- Three of these hold a thin ABS cover down on the steel base of a tractor's sensor pod.
- Gap: 34 mm from the base's top to the flat inside of the cover.
- Base: 4 mm steel with a 4.5 mm hole under each post.
- Screw: 4.2 × 19 mm tapping screw, driven from below.
- Nothing may show or leak on the cover's outside.
- Pull: 200 N on one post if a branch catches the cover.
- Sun, rain and vibration; the cover comes off now and then for service.
- 300 a year.

No screw may pass through the cover, so the post is bonded to its inside and screwed from under the base. ABS rod bonds well to an ABS cover.

The post is sawn to 33.9 mm, which leaves 0.1 mm of the gap for adhesive. At 14 mm in diameter it has 145 mm² of bonded face, so 200 N means only 1.4 MPa on the joint.

A 3.3 mm hole runs through the middle, and the 4.2 mm screw cuts its own thread there. After the 4 mm base, 15 mm of screw is left in the plastic. The wall round the hole is over 5 mm thick, so it shouldn't split. Sawing and one drilled hole are all the work it needs.

The part in CadQuery (millimetres):

```python
"""Pod post."""

import cadquery as cq

BOND = 0.1
POD_HIGH = 34
bore = 3.3
d = 14
t = POD_HIGH - BOND

result = cq.Workplane("XY").circle(d / 2).circle(bore / 2).extrude(t)
```
